A camera pod swings between two cheeks of a fork. On the left, its pivot must also let the camera's leads through.

Distances run outward from the pod's middle plane.
- Pod: 15.02 mm seat from 19.9 to 22.5, with two M2 threads in line, 4.7 mm each side of the axis.
- Fork: a bearing with 15 mm bore from 26.5 to 30.
- O-rings of 1 mm cord stand in pod and fork at 21.1 and 24.6, and bear on this part. The outer one slides as the pod swings.
- A stop disc with a 15 mm spigot is fixed on the outer end at 28.7. It brings up to 0.7 N m.
- Leads: 18 cores of 0.6 mm. Their plugs, 5 x 2.8 mm, go through one at a time, inside a 0.2 mm sleeve.
- Sewage reaches the gap between pod and fork.
- 400 a year.

Two O-rings bear on this piece and one of them slides, in a gap that sewage reaches. That calls for a smooth, hard-wearing journal, so I turn it from 316 bar. It is a plain 15 mm cylinder, 8.8 mm long, from the floor of the pod's seat to the stop disc.

The leads' plugs set the opening. A slot of 9 x 4.5 mm, with its sleeve, passes a 5 x 2.8 mm plug sideways and later holds all 18 cores. A round hole for the same plugs, about 6.1 mm, would leave only 0.5 mm to the screw holes.

Two M2 screws pass through 2.2 mm holes above and below the slot, with about 1.3 mm of metal between. They clamp stop disc, trunnion and pod together. At 9.4 mm apart they carry 0.7 N m as about 75 N each. The inner end has a 30 degree lead so that the O-rings ride up without being cut.

The model, in build123d:

```python
"""Trunnion. The left one, which passes the leads. z is the distance from the pod's middle plane."""

from math import radians, tan
from build123d import *

CLEARANCE = {2: 2.2, 2.5: 2.7, 3: 3.4, 4: 4.5, 5: 5.5, 6: 6.6}
LEAD = 0.4  # lead-in chamfer of seats and shaft ends
SEAL_LEAD = 30  # degrees: the cone over which a seal rides on to its land
FORK_X = 30
TRUNNION_BEARING = (15, 21, 3.5)
TRUNNION_SCREW_R = 4.7
TRUNNION_SEAT = 2.6
STOP_DEEP = 1.5
TRUNNION_END = FORK_X - STOP_DEEP + 0.2
LEAD_SLOT = (9, 4.5)
POD_X = 22.5
SIDES = (-1, 1)  # below and above the slot


def half_section(*corners):
    """The half section of a turned piece, from corners (radius, z) or (radius, z, chamfer)."""
    points = []
    for before, corner, after in zip(corners[-1:] + corners[:-1], corners, corners[1:] + corners[:1]):
        here = Vector(*corner[:2])
        points += [here + (Vector(*other[:2]) - here).normalized() * corner[2] for other in (before, after)] if len(corner) > 2 else [here]
    return Plane.XZ * Face(Wire.make_polygon(points))


def lead_in(large, small):
    """The length of a seal's cone between two diameters."""
    return (large - small) / 2 / tan(radians(SEAL_LEAD))


TRUNNION_SCREWS = [(0, s * TRUNNION_SCREW_R) for s in SIDES]

r, start = TRUNNION_BEARING[0] / 2, POD_X - TRUNNION_SEAT
with BuildPart() as trunnion:
    revolve(half_section((0, start), (r - LEAD, start), (r, start + lead_in(2 * LEAD, 0)), (r, TRUNNION_END), (0, TRUNNION_END)), Axis.Z)
    with BuildSketch(Plane.XY.offset(TRUNNION_END)):
        SlotOverall(*LEAD_SLOT)
        with Locations(*TRUNNION_SCREWS):
            Circle(CLEARANCE[2] / 2)
    extrude(amount=start - TRUNNION_END, mode=Mode.SUBTRACT)

result = trunnion.part
```
